Under the keyboard shelf of a labelling machine, a cover has to close the space between two side cheeks 797 mm apart. It runs from the shelf's front lip, whose inner face is 223.5 mm ahead of the cabinet and whose lower edge is 46 mm below the shelf's top, back to the cabinet's front, 132 mm below that top. There it meets the removable front panel, 706 mm wide, whose top edge has no screws and tucks 6 mm up behind the cover's rear edge. An emergency stop button sits in the left cheek, 150 mm ahead of the cabinet and 37 mm below the shelf's top. Its contact block reaches 45 mm inward, and its ring nut is 27 mm across flats. A fitter must be able to place that nut and wire the button after everything is welded, and the access must close again without tools. It carries no load but a knee or a hand. Quantity: 100 a year.

A straight slope joins the two lines, so the cover is a flat rectangle with no bends: 86 mm of drop over 223.5 mm, about 21 degrees. It is laser-cut from 1.52 mm DC01, 797 x 238.9 mm, welded to the two cheeks only, so that the front panel can slip in behind its rear edge, and powder-coated with the cabinet. It is cut 0.6 mm shorter than the slant, because the sheet's upper corner reaches the cabinet first.

Access is a single 64 mm hole, closed by a snap-in rubber plug. Its centre lies 85 mm down the slope from the front edge, which is 144 mm ahead of the cabinet and so almost straight below the button. It is 63.5 mm from the left cheek, so fingers come up just past the end of the contact block. The ring nut, about 31 mm over its corners, passes with room for the fingers that hold it. The laser leaves the hole's edges sharp enough to cut those fingers, so both are ground off 0.3 mm at 45 degrees before the coat. The rear edge comes off the laser as sharp, and lies bare to a hand that reaches into the cabinet with the front panel off: its upper and lower corners are ground off likewise.

CAD program (OpenSCAD, mm):

```openscad
// Shelf apron, laid flat. The origin is on its underside, at the middle of the front edge; x runs to the right, y down the slope to the cabinet.

$fn = 192;

SKIN = 1.52;
WIDTH = 800;
HALF = WIDTH / 2;
INNER = HALF - SKIN;
SHELF_Y = -225;
SHELF_Z = 745;
SHELF_EDGE = 46;
SHELF_ROOT_Z = 613;
HAND_HOLE_AT = [-335, 85];
HAND_HOLE = 64;
EDGE_BREAK = 0.3;  // cut edges that a hand meets are ground off at 45 degrees before the coat

APRON_RUN = -SHELF_Y - SKIN;
APRON_RISE = SHELF_Z - SHELF_EDGE - SHELF_ROOT_Z;
APRON_ANGLE = atan2(APRON_RISE, APRON_RUN);
APRON_LENGTH = norm([APRON_RUN, APRON_RISE]) - SKIN * tan(APRON_ANGLE);

eps = 0.01;


// the sheet, with both corners of its rear edge broken
module sheet() {
    rotate([90, 0, 90])
        linear_extrude(2 * INNER, center = true)
            polygon([
                [0, 0],
                [APRON_LENGTH - EDGE_BREAK, 0],
                [APRON_LENGTH, EDGE_BREAK],
                [APRON_LENGTH, SKIN - EDGE_BREAK],
                [APRON_LENGTH - EDGE_BREAK, SKIN],
                [0, SKIN]
            ]);
}


// a through hole, with its edge broken on both faces
module hand_hole(d) {
    r = d / 2;
    rotate_extrude()
        polygon([
            [0, -eps],
            [r + EDGE_BREAK + eps, -eps],
            [r, EDGE_BREAK],
            [r, SKIN - EDGE_BREAK],
            [r + EDGE_BREAK + eps, SKIN + eps],
            [0, SKIN + eps]
        ]);
}


difference() {
    sheet();
    translate(HAND_HOLE_AT) hand_hole(HAND_HOLE);
}
```
